- The arm turns a switch's rotor when a hand lever moves an upright rod. It swings 70°.
- Datum: rotor axis and the end face of the steel drive shaft, measured outward.
- Shaft: 12 mm square, with an M5 thread in its end. The screw only holds the arm on.
- Hub: a moulded hub of 34 mm diameter sits on the square and reaches 5 mm beyond the shaft's end. It must receive the arm's torque.
- Crank pin: parallel to the shaft at 30 mm radius, pressed in; its neck is 8.1 mm over the knurl.
- Fork: runs on the pin from 5.5 mm outward. At OFF it passes across the shaft's end.
- Worst load: 960 N from the rod with a contact welded, 13.5 mm outside the datum face. That is 27 N·m on the rotor.
- Dry indoor board, 8,000 operations, 20,000 arms a year.

A flat steel bar is enough to link shaft and pin, so it is stamped from 5 mm S355, with the countersink drilled afterwards.

- **Shape:** 18 mm wide with round ends, 53 mm long. The straight flanks press against a bed in the hub, so torque does not depend on the screw. The tail runs 14 mm past the axis, which lengthens that bearing and still leaves 2.8 mm of hub behind it.
- **Thickness:** the rod pushes 11 mm outside the arm's middle and twists it with 960 x 11 = 10.6 N·m. On 18 x 5 mm that is 10,600 / (0.276 x 18 x 25) = 85 MPa in shear, against about 205. The outer face also ends level with the hub, 0.5 mm from the fork.
- **Screw hole:** 5.5 mm, countersunk to 11.2 mm. The fork crosses it at OFF, so a raised head would jam.
- **Pin hole:** 8 mm, to grip the 8.1 mm knurl.

The model, in CadQuery:

```python
"""Crank arm."""

import cadquery as cq

CRANK_R = 30
ARM_W = 18
ARM_T = 5
ARM_TAIL = 5
CRANK_PIN_D = 8
SCREW_HOLE = 5.5
SCREW_HEAD = 11.2

result = (
    cq.Workplane("XY")
    .center((CRANK_R - ARM_TAIL) / 2, 0)
    .slot2D(CRANK_R + ARM_TAIL + ARM_W, ARM_W)
    .extrude(ARM_T)
    .faces(">Z")
    .workplane(origin=(0, 0, 0))
    .cskHole(SCREW_HOLE, SCREW_HEAD, 90)
    .faces(">Z")
    .workplane(origin=(CRANK_R, 0, 0))
    .hole(CRANK_PIN_D)
)
```
